The camera gimbal hangs below the drone's belly from four spacers, and this is one of them. Take the underside of the equipment deck as datum.

The gimbal's top plate lies with its upper face 13 mm below. Deck and plate are both 1.5 mm sheet with 3.4 mm holes in line. The belly skin lies between them, 5.4 to 7 mm down, with an 8.5 mm hole for the spacer; the two must not touch.

An M3 screw comes from above and reaches 4.5 mm into the spacer. Another comes from below and reaches 5.5 mm. Either must come out without disturbing the other.

The gimbal weighs 1.1 kg. A hard landing makes that about 150 N over the four. Outdoor use; 160 a year.

Each spacer carries about 38 N, so strength asks for little. What matters is equal length, so that the gimbal hangs level. Turned 6061-T6 bar gives that, with both ends faced to 13 mm.

The diameter is 7 mm. That leaves at least 0.75 mm all round in the belly's hole, so the skin stays free of the gimbal, and a 2 mm wall outside the M3 thread.

One thread runs right through. It is simpler than two blind ones, and the part has no wrong way up. The screws reach in 10 mm together, so 3 mm stays free between their tips and neither can jam the other. The gimbal comes off from below while the upper screw stays in the deck, but only if the spacer is held still. A plain round one would give a spanner no grip, so it could turn with the lower screw and loosen the upper one. It therefore has two flats, 6 mm across, along its whole length. A 6 mm spanner holds it in the 6 mm between belly skin and plate, 1.5 mm of wall is left outside the thread at the flats, and there is still no wrong way up.

Both outer edges are chamfered 0.4 mm, so no burr holds the faces off the sheet. The flats cut 0.5 mm deep, past these chamfers, so their edges on both end faces are deburred too.

CAD program (CadQuery, mm):

```python
"""Gimbal pillar. z = 0 is its lower face, on the gimbal's top plate; the deck's underside lies at z = 13."""

import cadquery as cq

LEAD_IN = 0.4
PILLAR_D, PILLAR_LENGTH = 7, 13
PILLAR_FLATS = 6  # across the two flats, for a spanner


def make_gimbal_pillar():
    pillar = (
        cq.Workplane("XY")
        .circle(PILLAR_D / 2)
        .extrude(PILLAR_LENGTH)
        .faces("<Z or >Z")
        .edges()
        .chamfer(LEAD_IN)
        .faces(">Z")
        .workplane()
        .hole(2 * 1.5)
    )
    # the flats run the whole length; deburr their ends
    flats = cq.Workplane("XY").box(PILLAR_FLATS, 2 * PILLAR_D, 3 * PILLAR_LENGTH)
    return pillar.intersect(flats)


result = make_gimbal_pillar()
```
